The bought robot hand doesn't fit our standard tool flange, so we need a piece between them.

Flange side, datum its face: ISO 9409-1-31.5-4-M5, with a 20 H7 recess 4 deep, four M5 threads 9 deep on a 31.5 circle at 45 degrees and every 90 on, and a 5 mm dowel hole at 0 degrees on the same circle. Hand side: the hand has a round cup, 46.1 bore and 20 deep, that comes down to the flange face. It is held by three radial M3 screws, through 3.4 mm holes in the cup's wall, at 90, 180 and 270 degrees, 7 above the face. A 4.5 mm cable runs up the middle.

The hand carries 8.5 kg, 90 mm out, and the joint behind can twist it with 37 N m. Hands get swapped, so it must come off and go back in the same place. 100 a year.

Both sides are round and share an axis, so this is a turned disc of 6061, drilled afterwards.

It is 46 mm in diameter, which leaves 0.1 mm in the hand's cup, and 14 thick, so the radial screws at 7 mm sit in the middle of its rim. A 19.96 mm pilot, 3 long, centres it in the flange's recess. A pressed-in 5 mm dowel fixes the adapter's angle on the flange, but not the hand's: the hand covers the M5 heads, so in a swap it comes off at its three M3 screws, and the adapter stays. Those screws have 0.2 mm of play to each side in the hand's holes, so it can come back 0.2 / 23 = 0.009 rad, or 0.5 degrees, off either way. Turning it against the screws while they are tightened doesn't surely keep it there: at 3 kN each and a friction of 0.15 the three grip with 3 x 3000 x 0.15 x 0.023 = 31 N m, less than the full twist of 37, which can then slip it by 0.4 / 23 = 0.017 rad, or 1 degree. So as drawn, the part doesn't bring a hand back to the same place. It needs a 4 x 8 mm dowel, pressed 5 mm deep into its rim at 22.5 degrees, 5 above the face, where it clears the other holes. Each hand needs a groove for it inside the cup, 4.03 mm wide, 3.5 deep and 8 long from the mouth; that leaves less than 0.1 degree of play. The bore of 12 passes the cable.

Four M5 screws sink 5.5 mm, so their heads stay below the face and out of the hand's way. An M5 x 16 then reaches 7.5 mm into the flange's 9 mm of thread.

The three M3 threads are 8 mm deep. Under the full twist each screw carries 37 / 0.023 / 3 = 540 N. A fourth, at 0 degrees, would run into the dowel's hole.

The part in build123d (millimetres):

```python
"""Hand adapter."""

import math
from build123d import *

CLEAR = {2.5: 2.9, 3: 3.4, 4: 4.5, 5: 5.5, 6: 6.6, 8: 9, 10: 11}  # clearance holes
PITCH = {2.5: 0.45, 3: 0.5, 4: 0.7, 5: 0.8, 6: 1, 8: 1.25, 10: 1.5, 12: 1.75}
SINK = {2.5: 5, 3: 6.5, 4: 8, 5: 10, 6: 11, 8: 15, 10: 18}  # counterbores
LEAD = 0.5  # lead-in chamfers
PLAY = 0.04  # of pilots and bonded seats, taken off the shaft
DOWEL_PRESS = {5: 4.97, 8: 7.97}


def sin(a):
    return math.sin(math.radians(a))


def cos(a):
    return math.cos(math.radians(a))


def polar(r, a):
    return r * cos(a), r * sin(a)


def circle_of(d, angles, z=0):
    return [(*polar(d / 2, a), z) for a in angles]


def spread(n, start=0):
    return [start + 360 * k / n for k in range(n)]


def half_section(points):
    """A turned outline of (radius, z) corners; a third number chamfers that corner."""
    out = []
    for before, corner, after in zip(points[-1:] + points[:-1], points, points[1:] + points[:1]):
        for other in (before, after) if len(corner) > 2 else ():
            part = corner[2] / math.dist(corner[:2], other[:2])
            out.append((corner[0] + (other[0] - corner[0]) * part, corner[1] + (other[1] - corner[1]) * part))
        if len(corner) == 2:
            out.append(corner)
    return out


def turned(points):
    """The sketch of a half section, to be revolved about Z."""
    with BuildSketch(Plane.XZ) as sketch:
        with BuildLine():
            Polyline(*half_section(points), close=True)
        make_face()
    return sketch.sketch


def thread_depth(m):
    """Full depth of a blind tapped hole: two diameters of screw, and room for tip and tap."""
    return math.ceil(2 * m + 4 * PITCH[m])


FLANGE_HOLES, TOOL_HOLES, TOOL_PCD = spread(4)[1:], spread(4, 45), 31.5  # ISO 9409-1-31.5-4-M5, with its recess of 20 and its dowel of 5
ADAPTER_D, ADAPTER_T = 46, 14


def hand_adapter_section():
    pilot = 10 - PLAY / 2
    return [(6, -3, LEAD), (pilot, -3, 0.3), (pilot, 0), (ADAPTER_D / 2, 0, LEAD), (ADAPTER_D / 2, ADAPTER_T, 1), (6, ADAPTER_T, LEAD)]


def cuff_holes(r):
    return [Rot(0, 0, a) * Pos(r, 0, ADAPTER_T / 2) * Rot(0, 90, 0) for a in FLANGE_HOLES]


with BuildPart() as adapter:
    revolve(turned(hand_adapter_section()), Axis.Z)
    with Locations(*circle_of(TOOL_PCD, TOOL_HOLES, ADAPTER_T)):
        CounterBoreHole(CLEAR[5] / 2, SINK[5] / 2, 5.5, ADAPTER_T)
    with Locations((TOOL_PCD / 2, 0, ADAPTER_T)):
        Hole(DOWEL_PRESS[5] / 2, ADAPTER_T)
    with Locations(*cuff_holes(ADAPTER_D / 2)):
        Hole(1.5, thread_depth(3))

result = adapter.part
```
